- Covers the water intake under a jet drive of a rescue buoy, so that no child's finger and no stone reaches the impeller.
- Datum: the jet's axis, and the middle of the intake window along it.
- Window: 88 mm long, 51 degrees either side of straight down.
- Seat round it: a cylinder of 66.5 mm radius, 62.3 degrees either way, ending 50.8 mm forward. Aft it is open, and runs out of the housing's taper.
- Housing's outside: 70 mm radius at the seat's forward end, 67.5 mm at 50 mm aft.
- Six M3 inserts: at ±56.5 degrees, and at -39, 0 and 39 mm along.
- Blades turn within 36 mm of the axis; their nearest edge is 76 mm aft.
- ISO 13857, for children: 40 mm to the blades behind slots over 6 and up to 8 mm wide, 80 mm behind slots up to 10 mm.
- Flow: 16 l/s, with as little loss as possible.
- Load: the craft's weight, up to 160 N, on one stone.
- Salt water and sand; 2,000 a year.

Open area and strength pull against each other. A plate of 4 mm aluminium 5052 is laser cut flat, bevelled on a mill and tumbled to break all its corners, then rolled to the seat's 66.5 mm radius and hard anodised against sand and salt. At this volume that needs no mould.

It has 44 slots of 7 x 19 mm, eleven round and four along, with 4 mm bars. They exactly fill the window's 88 mm length and give 5,700 mm², so 16 l/s enters at 2.8 m/s. From the aftmost slot it is about 47 mm to the blades, more than the 40 mm asked.

The cross bars tie the long bars together, so a stone on one bar is carried by its neighbours too. I estimate 420 N before one yields, against 160 N; this is to be tested. The metal then bends and stays whole. Stones under 7 mm thick still pass the slots and can chip or jam the impeller, so the brief is not fully met. Slots that stop them would choke the flow; the manual must forbid running the jets over loose gravel in the shallows.

The plate is 101 mm long and spans 62 degrees either way, so it overlaps the window on every side. The six screws are countersunk, so that weed and line don't catch on them. A square edge on the plate would still catch them, or scrape skin: it would stand 4 mm proud of the seat aft, up to 3 mm proud of the housing at the sides and 0.5 mm forward. So its outer edge has a 45 degree bevel of 3 mm aft and 1 mm forward. At the sides the bevel falls from 2.5 mm aft to 0.5 mm forward, as the housing widens. That leaves a step of 1 mm aft, and of about 0.5 mm at most elsewhere.

CAD program (CadQuery, mm):

```python
"""Intake grate. A stone that presses on one bar is carried by its neighbours too: by estimate it bears 420 N there before it yields, and then bends and stays whole.

The jet's axis is z, pointing forward, and y points down; the origin lies 149 mm aft of the middle of the intake window."""

import math
import cadquery as cq

INTAKE_Z = 149  # middle of the intake window
GRATE_R, GRATE_T, GRATE_L, GRATE_HALF, GRATE_SINK = 66.5, 4, 101, 62, 6.9  # rolled grate over it: inner radius, thickness, length, half angle, countersinks
GRATE_SLOT = (7, 19)
GRATE_BAR = 4
GRATE_SLOTS = (11, 4)
GRATE_SCREWS = (56.5, 39)
GRATE_BEVEL = (3, 1)  # of the outer edge, aft and forward; tumbling breaks all other corners, which isn't drawn
GRATE_FLANK = (2.5, 0.5)  # the bevel at the sides, at its aft and forward ends: it follows the housing's taper
SIDES = (1, -1)  # either way round from straight down


def under_pod(half, *profile):
    """A profile of (r, z) revolved this many degrees either way from the jet's underside."""
    sector = cq.Workplane("XZ").polyline(profile).close().revolve(2 * half, (0, 0, 0), (0, 1, 0))
    return sector.rotate((0, 0, 0), (0, 0, 1), 90 - half)


GRATE_Z = (INTAKE_Z - GRATE_L / 2, INTAKE_Z + GRATE_L / 2)


def turn(axis, angle):
    """A turn about an axis through the origin."""
    return cq.Location((0, 0, 0), axis, angle)


def on_grate(angle, z, r=GRATE_R):
    """A place on the jet's underside, this many degrees from its middle; z of it points outward."""
    return turn((0, 0, 1), angle) * cq.Location((0, r, z), (1, 0, 0), -90)


GRATE_HOLES = [(side * GRATE_SCREWS[0], INTAKE_Z + k * GRATE_SCREWS[1]) for side in SIDES for k in (-1, 0, 1)]
GRATE_PITCH = math.degrees((GRATE_SLOT[0] + GRATE_BAR) / (GRATE_R + GRATE_T / 2))
GRATE_GRID = [((i - (GRATE_SLOTS[0] - 1) / 2) * GRATE_PITCH, INTAKE_Z + (k - (GRATE_SLOTS[1] - 1) / 2) * (GRATE_SLOT[1] + GRATE_BAR)) for i in range(GRATE_SLOTS[0]) for k in range(GRATE_SLOTS[1])]

(aft, forward), outer = GRATE_Z, GRATE_R + GRATE_T
grate = under_pod(GRATE_HALF, (GRATE_R, aft), (outer - GRATE_BEVEL[0], aft), (outer, aft + GRATE_BEVEL[0]), (outer, forward - GRATE_BEVEL[1]), (outer - GRATE_BEVEL[1], forward), (GRATE_R, forward))

# the sides' bevels
lean = math.degrees(math.atan((GRATE_FLANK[0] - GRATE_FLANK[1]) / GRATE_L))
flank = cq.Workplane("XY").box(10, 2 * GRATE_L, 5, centered=(True, True, False)).val()
for side in SIDES:
    place = on_grate(side * GRATE_HALF, INTAKE_Z, outer - sum(GRATE_FLANK) / 2)
    grate = grate.cut(flank.moved(place * turn((1, 0, 0), -lean) * turn((0, 1, 0), -45 * side)))

slot = cq.Workplane("XY").box(*GRATE_SLOT, 2 * (GRATE_T + 1)).edges("|Z").fillet(2).val()
for spot in GRATE_GRID:
    grate = grate.cut(slot.moved(on_grate(*spot)))

# countersunk screw hole, from the outer face inward
hole_r, sink_r = 1.7, GRATE_SINK / 2
screw = (
    cq.Workplane("XZ")
    .polyline([(0, 0), (sink_r, 0), (hole_r, hole_r - sink_r), (hole_r, -GRATE_T - 1), (0, -GRATE_T - 1)])
    .close()
    .revolve(360, (0, 0, 0), (0, 1, 0))
    .val()
)
for hole in GRATE_HOLES:
    grate = grate.cut(screw.moved(on_grate(*hole, outer)))

result = grate
```
